Please design the outer panel on the right of a guide robot's base, as one faces its screen, 60 a year. Positions are from the wheel axle, plus to the rear, and heights from the floor.

The end panels finish 248 mm fore and aft of the axle. The top edge is at 343. A lidar looks out underneath, between heights 71 and 81. The tyre runs 17.5 mm inside the outer face. Fixing blocks, 30 wide and 14 high with corners of radius 3.2, sit inside at ±110, heights 113.5 and 331.

It carries a 22 mm stop button at (190, 295), a 16 mm push button at (228, 318) and a 22 mm key switch at (60, 295). Range sensors with round-ended 52 x 18 mm noses look out at ±190, height 200, and need a free cone. A floor sensor's two 23.4 mm square noses, with corners of radius 8.7 and 39 apart, are centred at (-190, 292).

The opposite side has the same sensors and buttons mirrored, but a socket elsewhere and no key switch. A bumper takes the collisions near the floor. It stands 7 mm out from the panel's face but the stop button 17 mm, so a wall alongside meets the button first and can push on it with 100 N; otherwise the panel sees only hands and wiping. The edges of the deck, at height 340, and of the bottom plate, at 102, lie close behind the panel and back it.

The two sides differ only in holes, so I let one forming tool serve both and leave the difference to the router. Its two sensor hollows are symmetrical about the axle. The panel is vacuum formed ABS with a 3.7 mm wall, painted.

It is a flat sheet 495 mm long, with a 0.5 mm seam to each end panel. From 88 to 343 mm it stays 7 mm above the lidar's view. Its inner face keeps 13.8 mm from the tyre.

The hollows are 7 mm deep with sloping sides, which keep the range sensors' cone free, and their slots are 52.4 x 18.4 mm. Buttons and key switch get holes 0.3 mm over size. The floor sensor's noses pass 24 mm openings.

Inside, four seats 1 mm deep locate the fixing blocks for bonding, so the face shows no fixing screws.

A wall's 100 N on the stop button bends the sheet between deck and bottom plate, 238 mm apart, with 100 x 45 x 193 / 238 = 3650 N mm. A strip 100 mm wide, less the 22.3 mm hole, has a section modulus of 77.7 x 3.7² / 6 = 177 mm³, so it bears 21 MPa, about half of ABS's yield strength of 40 MPa.

CAD program (CadQuery, mm):

```python
"""Right cover; x runs to the rear, and y inward from the outer face. The left cover's mirror image, but for the key switch here and the socket there"""

import math
import cadquery as cq

BASE_R = 28
COVER_T = 3.7
BASE_D = 550
COVER_LOW, COVER_TOP, SEAM = 88, 343, 0.5
PORT_Z = 292
PORT_PITCH = 39
PORT_SIZE = 24
PORT_R = 9
SLOT_Z, SLOT_W, SLOT_H = 200, 52, 18
DISH_MOUTH, DISH_FLOOR, DISH_DEEP = (42, -19, 36), (30, -12, 13), 7  # half width, lower and upper edge
DISH_BLEND, SIDE_SLOT_Y = 10, 190
STOP_AT, BUTTON_AT = (190, 295), (228, 318)  # place from the axle, plus to the rear, and height
RELEASE_AT = (60, 295)  # the key switch, on the right side only
PANEL_BIG, PANEL_SMALL = 22, 16  # IEC 60947-5-1 panel devices, in holes 0.3 larger
BLOCK, BLOCK_R, BLOCK_SEAT, BLOCK_PLAY = (30, 20, 14), 3.2, 1, 0.3  # fixing block, bonded in a routed seat
SIDE_BLOCK_Y = 110
BLOCK_LIFT = 2.5
PLATE = (488, 538, 4)
PLATE_Z = 100
FLOOR = PLATE_Z + PLATE[2]
DECK_T = 5
DECK_Z = COVER_TOP - DECK_T


def pair(x, *rest):
    return [(x, *rest), (-x, *rest)]


def block(width, ys, zs):
    """A box between limits, centred in x."""
    return (
        cq.Workplane("XY")
        .box(width, ys[1] - ys[0], zs[1] - zs[0], centered=(True, False, False))
        .translate((0, ys[0], zs[0]))
    )


def oblong(width, height, r, centres=((0, 0),)):
    """A sketch of rounded oblongs."""
    return cq.Sketch().push(centres).rect(width, height).reset().vertices().fillet(r)


def upright(y):
    """The plane at y, seen from outside the panel; extrusions go outward."""
    return cq.Workplane("XZ", origin=(0, y, 0))


BLOCK_Z = (FLOOR + BLOCK_LIFT + BLOCK[2] / 2, DECK_Z - BLOCK[2] / 2)


def dish(x, wall):
    """The hollow round a range sensor, grown by wall."""
    def rim(edges):
        half, low, high = (
            e + math.copysign(wall * math.tan(math.atan2(DISH_DEEP, abs(m - f)) / 2), e)
            for e, m, f in zip(edges, DISH_MOUTH, DISH_FLOOR)
        )
        return oblong(2 * half, high - low, 11 + 0.3 * wall, [(x, SLOT_Z + (low + high) / 2)])

    floor = rim(DISH_FLOOR).moved(cq.Location(cq.Vector(0, 0, -DISH_DEEP)))
    return upright(wall).placeSketch(rim(DISH_MOUTH), floor).loft(ruled=True)


def side_form(wall=0.0):
    """A solid with the dishes sunk into its face and their mouths blended."""
    form = block(BASE_D, (wall, BASE_R), (COVER_LOW - 20, COVER_TOP + 20))
    for x in (-SIDE_SLOT_Y, SIDE_SLOT_Y):
        form = form.cut(dish(x, wall))
    face = form.faces("<Y").val()
    mouths = [edge for mouth in face.innerWires() for edge in mouth.Edges()]
    return form.newObject(mouths).fillet(DISH_BLEND - wall)


cover = (
    side_form()
    .cut(side_form(COVER_T))
    .intersect(block(BASE_D - 2 * (BASE_R - 1 + SEAM), (-1, BASE_R - 1), (COVER_LOW, COVER_TOP)))
)

# sensor slots
cover = (
    cover.copyWorkplane(upright(0))
    .pushPoints(pair(SIDE_SLOT_Y, SLOT_Z))
    .slot2D(SLOT_W + 0.4, SLOT_H + 0.4)
    .cutBlind(-BASE_R)
)

# ports
ports = [(-SIDE_SLOT_Y + dx, PORT_Z) for dx in (-PORT_PITCH / 2, PORT_PITCH / 2)]
cover = (
    cover.copyWorkplane(upright(0))
    .placeSketch(oblong(PORT_SIZE, PORT_SIZE, PORT_R, ports))
    .cutBlind(-BASE_R)
)

# buttons and key switch
for place, d in ((STOP_AT, PANEL_BIG), (BUTTON_AT, PANEL_SMALL), (RELEASE_AT, PANEL_BIG)):
    cover = (
        cover.copyWorkplane(upright(0))
        .pushPoints([place])
        .circle((d + 0.3) / 2)
        .cutBlind(-BASE_R)
    )

# seats of the fixing blocks
seats = [point for z in BLOCK_Z for point in pair(SIDE_BLOCK_Y, z)]
cover = (
    cover.copyWorkplane(upright(COVER_T))
    .placeSketch(oblong(BLOCK[0] + BLOCK_PLAY, BLOCK[2] + BLOCK_PLAY, BLOCK_R + BLOCK_PLAY / 2, seats))
    .cutBlind(BLOCK_SEAT)
)

result = cover
```
